In our treat toy a sprung rod throws dry pet food upward, 3 g at a time. This part is what the food lies on, and the only moving part in the food. The owner must be able to take it out by hand for cleaning, yet no straight pull may free it.

Datum: the rod's top face. The rod is about 8 mm across, with a round bore that narrows from 5.2 to 5.0 mm over 9 mm. Below that is an oval pocket, 6.2 × 4.9 mm and 7 mm deep. The round well about it is 35.0 mm across near the top, and its throat is 3.0 mm above the datum. The rod drops up to 9.6 mm; the well's raised middle is 9.9 mm below the datum. The lid's outlet is 33 mm across, and this part must not pass it. Grit must not jam it. 30,000 a year.

Food contact and a catch that flexes at every cleaning both suit polypropylene, moulded in one piece.

The disc is 34.1 mm across: too big for the 33 mm outlet, and about 0.4 to 0.5 mm clear of the well. It is dished by 0.9 mm so that treats settle on it, with its edge just below the throat. The underside is cut back behind a thin edge, so that grit which gets past falls free.

A split stud, 5.1 mm across, goes down the rod's bore. Its two barbs span 6 mm and spring out into the oval pocket. They are square on top, so pulling doesn't release them. A quarter turn by the 14 mm fin brings them between the pocket's 4.9 mm flats, which squeeze them in far enough to pass the 5.0 mm bore.

CAD program (CadQuery, mm):

```python
"""Plunger cap."""

import math

import cadquery as cq

DRAFT = 1
RIB_DRAFT = 0.6
ROD_D = 8.3
DISC_D, DISC_T, DISH, DISC_RELIEF = 34.1, 1.5, 0.9, 0.3  # its sharp top edge runs 0.4 to 0.5 off the wall
FIN_L, FIN_H = 14, 4.5  # finger grip
STUD_D, STUD_L, STUD_SLIT, STUD_ROOT_L = 5.1, 9, 1.4, 2
BARB_SPAN, BARB_W, BARB_L, BARB_PLAY = 6, 3.4, 2.4, 0.1

seat_r, edge_r = ROD_D / 2, DISC_D / 2
barb_z = -STUD_L - BARB_PLAY
tip_z = barb_z - BARB_L

# A dished disc with a finger grip. It is cut back under its edge, so that grit which passes the edge falls clear
disc = (
    cq.Workplane("XZ")
    .polyline([(0, 0), (seat_r, 0), (edge_r - DISC_RELIEF, DISH), (edge_r, DISH + DISC_T), (seat_r, DISC_T), (0, DISC_T)])
    .close()
    .revolve(360, (0, 0), (0, 1))
)
fin = (
    cq.Workplane("XY", origin=(0, 0, DISC_T))
    .slot2D(FIN_L, DISC_T + 0.2)
    .extrude(FIN_H, taper=DRAFT)
    .faces(">Z")
    .edges()
    .fillet(0.5)
)

# Split stud. Its barbs are square on top, so that no pull frees them; a quarter turn cams them in
draft = math.radians(RIB_DRAFT)
tip_r = STUD_D / 2 + tip_z * math.tan(draft)
stud = (
    cq.Workplane("XZ")
    .polyline([
        (0, 0),
        (STUD_D / 2, 0),
        (tip_r + 0.3 * math.sin(draft), tip_z + 0.3 * math.cos(draft)),
        (tip_r - 0.3, tip_z),
        (0, tip_z),
    ])
    .close()
    .revolve(360, (0, 0), (0, 1))
)

# Each barb is a round pin that tapers into the stud and ends inside it
barb_r = BARB_W / 2
barb_end = BARB_L - 0.3
barb_end_r = barb_r - (barb_end - 0.5) * math.tan(math.radians(25))
for side in (1, -1):
    barb = (
        cq.Workplane("XZ", origin=(0, side * (BARB_SPAN - BARB_W) / 2, barb_z))
        .polyline([(0, 0), (barb_r, 0), (barb_r, -0.5), (barb_end_r, -barb_end), (0, -barb_end)])
        .close()
        .revolve(360, (0, 0), (0, 1))
    )
    stud = stud.union(barb)

roots = [(side * STUD_SLIT / 2, -STUD_ROOT_L) for side in (1, -1)]
tips = [(side * (STUD_SLIT / 2 + 0.1), tip_z) for side in (-1, 1)]
slit_profile = cq.Sketch().polygon([*roots, *tips, roots[0]]).vertices(">Y").fillet(0.6).reset()
slit = cq.Workplane("YZ").placeSketch(slit_profile).extrude(STUD_D, both=True)

result = disc.union(fin).union(stud.cut(slit))
```
